- Connects a feeding spoon to the wrist shaft of a robot arm. The user's carer pulls the spoon out for washing, without tools, and puts it back the same way up.
- Datum: the outer face of the wrist's gear case and the shaft's axis.
- Shaft: stainless steel, 4 mm across, 19.5 mm long from the case. A 1.5 mm hole for a pin crosses it 15 mm from the case, parallel to the spoon's handle. The spoon's centre line is 15 mm from the case.
- Spoon: polypropylene handle 10 × 2.5 mm, its upper edges bevelled by 1.4 mm. It lies 4.8 to 7.3 mm below the axis and starts 4 mm ahead of it. A 3.3 mm hanging hole is 25.5 mm ahead of the axis.
- The spoon must not rattle or drop out with 50 g of food on it.
- A clutch limits the torque on the shaft to 0.5 N·m.
- Touches food splashes; wiped daily.
- 20 a year.

Channel, bridge and spring tongue in one piece, 20 times a year, suit sintered PA12: it is springy and needs no mould. As sintered, though, its surface is rough and porous, and holds food that a cloth leaves behind. So the holder is vapour-smoothed, which closes the surface. This is done before its bore is reamed, as smoothing can shift the bore's size a little.

The hub is 21 mm across so that a 1.5 × 20 mm spring pin can cross it and the shaft. At 0.5 N·m the pin presses the nylon with about 500 / (1.5 × (10² − 2²)) = 3.5 MPa, if evenly spread. The 4 mm bore is reamed after printing to a push fit.

The handle slides along a channel, under a bridge and into the hub. Bridge and hub have bevels that match the handle's, so it goes in one way up. Below it a tongue, 6.5 mm wide and 2.7 mm thick, bends at about 7 N a millimetre. Its pip clicks into the hanging hole and, bent by 0.4 mm, presses the handle up into the bevels with nearly 3 N, which takes out the play.

The pip's flanks slope at 25°, so a firm pull releases the spoon. Flared mouths guide the handle in.

CAD program (build123d, mm):

```python
"""Spoon holder. A hub that is pinned to the wrist shaft, and a channel with a bridge and a sprung tongue: the spoon pulls out for washing.

X is the shaft's axis, with the gear case's outer face at x = -19.5 and the holder beyond it, toward -X. The spoon points to -Y, and Z is up.

Of sintered PA12, vapour-smoothed all over before the bore is reamed.
"""

import math
from build123d import *

X, Y, Z = Vector(1, 0, 0), Vector(0, 1, 0), Vector(0, 0, 1)


def facing(at, way):
    """The place of a hole or screw: its mouth, and the way that the mouth looks."""
    return Plane(origin=at, z_dir=way).location


HOLDER_X, HOLDER_D, HOLDER_ARM, HOLDER_BRIDGE_Y, HOLDER_ROOF, HOLDER_PLAY = (-42, -27), 21, (13.6, 38, 3), (-35, -30), 1.6, 0.3
TONGUE_W, TONGUE_Y, TONGUE_GAP = 6.5, (-29, -5.5), 0.8  # 7 N a mm; it presses the handle's bevels up into those of hub and bridge
SPOON_HOLE, PIP_Y, PIP_PRESS, PIP_CATCH, PIP_FLANK = 3.3, -25.5, 0.4, 0.4, 25  # the tongue's pip sits in the spoon's hole, and lets go at about 6 N
HOLDER_LEAD_IN = 0.8
HOLDER_BORE = (4, 12.5)  # reamed: a push fit in the nylon, without play
HOLDER_PIN = (1.5, 20)
SPOON_X = sum(HOLDER_X) / 2
HANDLE, HANDLE_Z, HANDLE_Y = (10, 2.5), -7.3, (-4, -40)
HANDLE_BEVEL = 1.4  # on its upper edges, so that it goes in one way up


def lathe_sketch(corners):
    with BuildSketch(Plane.XZ) as sketch:
        Polygon(*corners, align=None)
    return sketch.sketch


def between(a, b):
    """A rectangle from a[0] to a[1] and from b[0] to b[1]."""
    return Pos(sum(a) / 2, sum(b) / 2) * Face.make_rect(abs(a[1] - a[0]), abs(b[1] - b[0]))


def block(x, y, z):
    return Solid.make_box(abs(x[1] - x[0]), abs(y[1] - y[0]), abs(z[1] - z[0]), Plane((min(x), min(y), min(z))))


def hole(d, depth, point=False):
    """A drilled hole that goes down from its mouth."""
    with BuildPart() as cutter:
        revolve(lathe_sketch([(0, 0), (0, -depth - 0.18 * d * point), (d / 2, -depth), (d / 2, 0)]), Axis.Z)
    return cutter.part


def d_lead_in(d, edge):
    """The countersink at the mouth of the round bore: a lead-in for the shaft."""
    return Solid.make_cone(d / 2 + edge, 0, d / 2 + edge, Plane((0, 0, 0), z_dir=-Z))


HOLDER_MOUTH = facing((HOLDER_X[1], 0, 0), X)
HOLDER_PIN_MOUTHS = [facing((SPOON_X, side * HOLDER_D / 2, 0), side * Y) for side in (-1, 1)]


def handle_section(y=HANDLE_Y[0], play=0.0, flare=0.0):
    """The spoon's handle at y; with play, its way in the holder, where only the bevels touch; with flare, the mouth of that way."""
    half, floor, top = HANDLE[0] / 2 + play, HANDLE_Z - play, HANDLE_Z + HANDLE[1] + play + flare
    bevel = HANDLE_BEVEL + 2 * play
    corners = [(half, floor), (half, top - bevel), (half - bevel, top)]
    with BuildSketch(Plane.XZ.offset(-y)) as sketch:
        Polygon(*[(SPOON_X + x, z) for x, z in corners], *[(SPOON_X - x, z) for x, z in corners[::-1]], align=None)
    return sketch.sketch


width, length, thickness = HOLDER_ARM
sides, floor, top = (SPOON_X - width / 2, SPOON_X + width / 2), HANDLE_Z - HOLDER_PLAY, HANDLE_Z + HANDLE[1] + HOLDER_PLAY
channel, run = HANDLE[0] / 2 + HOLDER_PLAY, 1 / math.tan(math.radians(PIP_FLANK))
with BuildPart() as holder:
    with BuildSketch(Plane.YZ.offset(HOLDER_X[0])):
        Circle(HOLDER_D / 2)
    extrude(amount=HOLDER_X[1] - HOLDER_X[0])
    fillet(holder.edges().filter_by(GeomType.CIRCLE), 0.8)
    add(block(sides, (-length, 0), (HANDLE_Z - thickness, top)))
    add(block((SPOON_X - channel, SPOON_X + channel), (-length, -HOLDER_D / 2), (floor, top)), mode=Mode.SUBTRACT)
    add(block(sides, HOLDER_BRIDGE_Y, (floor, top + HOLDER_ROOF)))
    extrude(handle_section(HANDLE_Y[0] + HOLDER_PLAY, HOLDER_PLAY), length, dir=-Y, mode=Mode.SUBTRACT)
    for y, flare in ((HOLDER_BRIDGE_Y[0], HOLDER_LEAD_IN), (-HOLDER_D / 2, 2 * HOLDER_LEAD_IN)):
        loft([handle_section(y, HOLDER_PLAY, flare).face(), handle_section(y + 2 * flare, HOLDER_PLAY).face()], mode=Mode.SUBTRACT)
    with BuildSketch(Plane.XY.offset(floor)):
        for gap, mode in ((TONGUE_GAP, Mode.ADD), (0, Mode.SUBTRACT)):
            add(between((SPOON_X - TONGUE_W / 2 - gap, SPOON_X + TONGUE_W / 2 + gap), (TONGUE_Y[0] - gap, TONGUE_Y[1])), mode=mode)
    extrude(amount=-thickness, mode=Mode.SUBTRACT)
    with Locations((SPOON_X, PIP_Y, floor)):
        Cone(SPOON_HOLE / 2 + run * (HOLDER_PLAY + PIP_PRESS), SPOON_HOLE / 2 - run * PIP_CATCH, HOLDER_PLAY + PIP_PRESS + PIP_CATCH, align=(Align.CENTER, Align.CENTER, Align.MIN))
    with Locations(HOLDER_MOUTH):
        add([hole(*HOLDER_BORE, point=True), d_lead_in(HOLDER_BORE[0], HOLDER_LEAD_IN)], mode=Mode.SUBTRACT)
    with Locations(HOLDER_PIN_MOUTHS[0]):
        add(hole(HOLDER_PIN[0], HOLDER_D), mode=Mode.SUBTRACT)

result = holder.part
```
